A finned heater at 130 to 155 °C needs a cover that keeps hands off it, stays below 90 °C outside and lets air in along its rounded nose, without admitting a 12 mm finger. Taking x = 0 at the rail's face and z = 0 at the heater's mid height, the fins fill y = ±21 and a 21 mm radius about x = 106, over z = ±55, and end grilles 4 mm thick with a 25.3 mm half-width and nose radius sit with their outer faces at z = ±67.5, each with two lugs 6 mm wide at y = ±15 that reach a radius of 26.8 just inside it. The back plate, 2.4 mm thick, offers four catches 14 mm wide at z = ±46, with rear faces at x = 5.9 and tips at y = ±25, and a window 10.4 mm high at y = ±23.75 to 26.35, z = 0; below lies a terminal foot, y = ±25.3 and x up to 21.5, whose sides are to be covered down to z = −88.9. Yearly need: 30,000.

Air is the insulation here. The inside stands 24.9 mm from the centre plane at mid height and 25.5 mm at the top, so the fins keep at least 3.9 mm of air.

PC V0 is tough enough to snap on and bears the warmth. It is injection moulded with two cores that meet at mid height, hence the 0.5° draft both ways. Side slides form 17 ribs a side and the nose slots.

There are 20 slots on each side of the nose's spine, at 6.5 mm pitch. They flare outward so that they draw, and narrow to about 3.5 mm inside. The end slots also take the grilles' lugs.

A bead inside each rear edge snaps behind the catches with 0.7 mm of hold. Midway between them the warm side could bow off, so a 10 mm wide tenon enters the plate's window there. Its tip is sloped to draw the side in.

The part in CadQuery (millimetres):

```python
"""Shell. Here z = 0 lies 116.5 below the heater's mid height; x = 0 is the rail's face."""

import math
import cadquery as cq

TOP, BOTTOM, FOOT_Z, TAB_Z = 184, 49, 23, 27.6
MID = (TOP + BOTTOM) / 2
SIDE, NOSE_X, NOSE_R = 27.5, 106, 28.5
PLATE = 2.4
DRAFT = 0.5
FOOT_X, KNEE_Z, TOE_X = 21.5, 35.5, 18.5  # the foot's front slants back below its knee
INSIDE = SIDE - 2
RIBS, RIB_X, RIB_PITCH, RIB_R, RIB_LONG = 17, 6.5, 5.6, 2, 129
VENTS, VENT_PITCH, VENT_HIGH, VENT_FROM, VENT_TO = 20, 6.5, 3.9, 8, 93  # from and to: degrees off the spine
BADGE_W, BADGE_H, BADGE_PROUD = 19, 13, 0.5
BEAD_X, BEAD_Y, BEAD_LONG = 6, 23.9, 114  # snap bead inside each rear edge
TENON_X, TENON_Y, TENON_W, TENON_LEAD = 0.2, 26.2, 10, 1  # midway between the catches; keeps the side from bowing off them when hot


def before_foot():
    """The room in front of the foot and under the shell."""
    return (
        cq.Workplane("XZ", origin=(0, 2 * SIDE, 0))
        .polyline([(TOE_X, FOOT_Z), (TOE_X, 0), (2 * NOSE_X, 0), (2 * NOSE_X, BOTTOM), (FOOT_X, BOTTOM), (FOOT_X, KNEE_Z)])
        .close()
        .extrude(4 * SIDE)
        .edges(cq.selectors.NearestToPointSelector((FOOT_X, 0, KNEE_Z)))
        .fillet(10)
    )


def shell_room():
    """The shell's inside, drafted from mid height both ways."""
    halves = []
    for end in (TOP, FOOT_Z):
        width = 2 * (INSIDE + (abs(end - MID) - TOP + MID) * math.tan(math.radians(DRAFT)))
        halves.append(
            cq.Workplane("XY", origin=(NOSE_X / 2 - INSIDE / 2, 0, end))
            .slot2D(NOSE_X + INSIDE + width, width)
            .extrude(MID - end, taper=DRAFT)
        )
    return halves[0].union(halves[1])


def shell_plan():
    """The outline: straight sides, blended into an elliptic nose."""
    a, b, blend = NOSE_R + 0.1, NOSE_R, 15
    # the ellipse's normal where the blend touches it, as an angle from +x
    h = b
    for _ in range(10):
        sine = (SIDE + blend) / (blend + b**2 / h)
        h = math.sqrt(a**2 - (a**2 - b**2) * sine**2)
    normal = math.pi - math.asin(sine)
    touch_x = NOSE_X + a**2 * math.cos(normal) / h
    touch_y = b**2 * sine / h
    blend_x = touch_x + blend * math.cos(normal)
    middle = (normal - 1.5 * math.pi) / 2
    middle_x = blend_x + blend * math.cos(middle)
    middle_y = SIDE + blend + blend * math.sin(middle)
    sweep = math.degrees(math.atan2(b * sine, a * math.cos(normal)))
    return (
        cq.Workplane("XY", origin=(0, 0, TAB_Z))
        .moveTo(PLATE, -SIDE)
        .lineTo(blend_x, -SIDE)
        .threePointArc((middle_x, -middle_y), (touch_x, -touch_y))
        .ellipseArc(a, b, 180 - sweep, 180 + sweep, rotation_angle=180)
        .threePointArc((middle_x, middle_y), (blend_x, SIDE))
        .lineTo(PLATE, SIDE)
        .close()
    )


rib_end = RIB_LONG / 2 - RIB_R
bulge = RIB_R * math.sqrt(0.5)
rib = (
    cq.Workplane("XZ")
    .moveTo(0, -RIB_LONG / 2)
    .threePointArc((bulge, -rib_end - bulge), (RIB_R, -rib_end))
    .lineTo(RIB_R, rib_end)
    .threePointArc((bulge, rib_end + bulge), (0, RIB_LONG / 2))
    .close()
    .revolve(360, (0, 0), (0, 1))
)

# flares outward, so that the bars are rounded and draw
half = VENT_HIGH / 2
flank = [(NOSE_R - 4.5, 0), (NOSE_R + 0.2, 0), (NOSE_R + 0.2, half + 0.5), (NOSE_R - 0.6, half), (NOSE_R - 4.5, half - 0.3)]
vent_end = cq.Workplane("XZ").polyline(flank).close().revolve(180, (0, 0), (1, 0))
vent = (
    cq.Workplane("XZ")
    .polyline(flank)
    .close()
    .revolve(VENT_TO - VENT_FROM, (0, 0), (0, 1))
    .mirror("XY", union=True)
    .union(vent_end)
    .union(vent_end.mirror("XZ").rotate((0, 0, 0), (0, 0, 1), VENT_TO - VENT_FROM))
)

badge = (
    cq.Workplane("YZ")
    .ellipse(BADGE_W / 2, BADGE_H / 2)
    .extrude(2 * NOSE_R)
    .intersect(cq.Workplane("XY").cylinder(2 * BADGE_H, NOSE_R + BADGE_PROUD))
)

shell = shell_plan().extrude(TOP - TAB_Z).cut(before_foot())
shell = (
    shell.edges("|Y")
    .filter(lambda e: e.Center().x > TOE_X and round(e.Center().z, 1) in (TAB_Z, BOTTOM))
    .fillet(1.5)
)
shell = (
    shell.edges()
    .filter(lambda e: e.BoundingBox().xlen > 0.1 and round(e.Center().z, 1) in (TOP, BOTTOM))
    .fillet(0.8)
)

ribs = (
    cq.Workplane("XY")
    .pushPoints([(RIB_X + i * RIB_PITCH, s * (NOSE_R - RIB_R), MID) for i in range(RIBS) for s in (-1, 1)])
    .eachpoint(lambda loc: rib.val().moved(loc))
)
vents = (
    cq.Workplane("XY")
    .pushPoints(
        [
            cq.Location(cq.Vector(NOSE_X, 0, MID + (i - (VENTS - 1) / 2) * VENT_PITCH), cq.Vector(0, 0, 1), a)
            for i in range(VENTS)
            for a in (VENT_FROM, -VENT_TO)
        ]
    )
    .eachpoint(lambda loc: vent.val().moved(loc))
)
shell = shell.union(ribs).cut(vents).union(badge.translate((NOSE_X, 0, MID))).cut(shell_room())

# the tenons' tips enter while the catches spread the sides, and draw them in
tenon = (
    cq.Workplane("XY", origin=(0, 0, MID))
    .polyline([(BEAD_X - 1, BEAD_Y), (BEAD_X - 1, TENON_Y), (TENON_X + 1.5, TENON_Y), (TENON_X, TENON_Y - TENON_LEAD), (TENON_X, BEAD_Y)])
    .close()
    .extrude(TENON_W / 2, both=True, taper=DRAFT)
)
bead = (
    cq.Workplane("XY", origin=(0, 0, MID))
    .polyline([(PLATE, INSIDE + 1), (PLATE, INSIDE - 0.4), (PLATE + 1.6, BEAD_Y), (BEAD_X, BEAD_Y), (BEAD_X, INSIDE + 1)])
    .close()
    .extrude(BEAD_LONG / 2, both=True, taper=DRAFT)
)
shell = shell.union(tenon).union(tenon.mirror("XZ")).union(bead).union(bead.mirror("XZ"))

result = shell
```
